Each drive wheel of a household floor robot needs a hub between its steel axle and its soft tyre. Measure z outboard from the hub's inboard face, in mm.

- A TPE tyre, 75 mm outside and 22 mm wide, is moulded over the hub and must bond to it. Its seat is 61 mm across.
- The axle is a 6 mm hexagon that ends at z 17, with an M3 thread in its end. The screw's head is 5.6 across and 2.4 high.
- Torque is 0.35 N m in normal use and 0.9 N m at peak. The tyre carries up to 50 N.
- The gear case's bearing boss, 19 mm across, stands into the wheel as far as z 2.2. Hair and grit should be kept from it.
- Nothing may stand out beyond z 22.

Two are used in each robot, so 600,000 a year.

PC-ABS bonds to the TPE of the tyre and is tough enough for a wheel, so the hub is injection moulded in it and then goes into the tyre's mould.

It is a cup: a 2 mm rim, a 2 mm web near the outboard face, and six 1.5 mm ribs that carry the tyre's load to the middle. The inboard side stays open for the bearing boss. A thin ring with a 20.6 mm bore surrounds that boss with 0.8 mm of gap, as a labyrinth against hair.

The hexagon hole is 5.96 mm over its last 5 mm, a light press fit, and opens by its draft from there. If those 5 mm alone carry the peak torque, the pressure at the corners is 900 / (6 x 1.73² / 3 x 5) = 30 MPa.

The axle's end meets a 2 mm floor. The screw's head lies in a recess beyond it, level with the web.

The part in CadQuery (millimetres):

```python
"""Wheel hub."""

import math
import cadquery as cq

THIN = 2
STEEP = 0.6  # draft on tall walls and seats
LEAN = math.tan(math.radians(STEEP))
HEX = 6  # across the flats of axles and spindles
GEAR_WEB = (6, 7.5)
TYRE_Y = 116
TYRE_W = 22
RIM_R = 30.5
ARM_Y = 115
AXLE_L = 24


def hexagon(flats):
    """The diameter over the corners."""
    return 2 * flats / math.sqrt(3)


AXLE_END = ARM_Y - GEAR_WEB[0] + AXLE_L - TYRE_Y  # in the wheel's hub

web = TYRE_W - 2.6

hub = (
    cq.Workplane("XZ")
    .polyline([
        (0, 2.6),
        (5.3 - (web - 2.6) * LEAN, 2.6),
        (5.3, web),
        # labyrinth round the bearing boss
        (10.05, web),
        (10.3, 0.3),
        (11.5, 0.3),
        (11.75, web),
        # rim
        (RIM_R - 2 - web * LEAN, web),
        (RIM_R - 2, 0),
        (RIM_R, 0),
        (RIM_R - TYRE_W * LEAN, TYRE_W),
        (RIM_R - 1.5, TYRE_W),
        (RIM_R - 1.5, web + THIN),
        (0, web + THIN),
    ])
    .close()
    .revolve(360, (0, 0, 0), (0, 1, 0))
)

# ribs
rib_start, rib_end = 4.5, RIM_R - 1.8
ribs = (
    cq.Workplane("XY", origin=(0, 0, web))
    .polarArray((rib_start + rib_end) / 2, 0, 360, 6)
    .rect(rib_end - rib_start, 1.5)
    .extrude(6 - web, taper=STEEP)
)
hub = hub.union(ribs)

# a hexagonal seat for the axle, opening by the draft toward its mouth
size, land, mouth = HEX - 0.04, AXLE_END - 5, 2.6
seat = cq.Workplane("XY", origin=(0, 0, land)).polygon(6, hexagon(size)).extrude(AXLE_END - land)
lead = (
    cq.Workplane("XY", origin=(0, 0, mouth))
    .polygon(6, hexagon(size + 2 * LEAN * (land - mouth)))
    .workplane(offset=land - mouth)
    .polygon(6, hexagon(size))
    .loft(ruled=True)
)
hub = hub.cut(seat).cut(lead)

# screw hole and the recess for its head
hub = hub.cut(cq.Workplane("XY", origin=(0, 0, AXLE_END)).circle(3.3 / 2).extrude(TYRE_W - AXLE_END))
hub = hub.cut(cq.Workplane("XY", origin=(0, 0, AXLE_END + THIN)).circle(6.6 / 2).extrude(web - AXLE_END))

result = hub
```
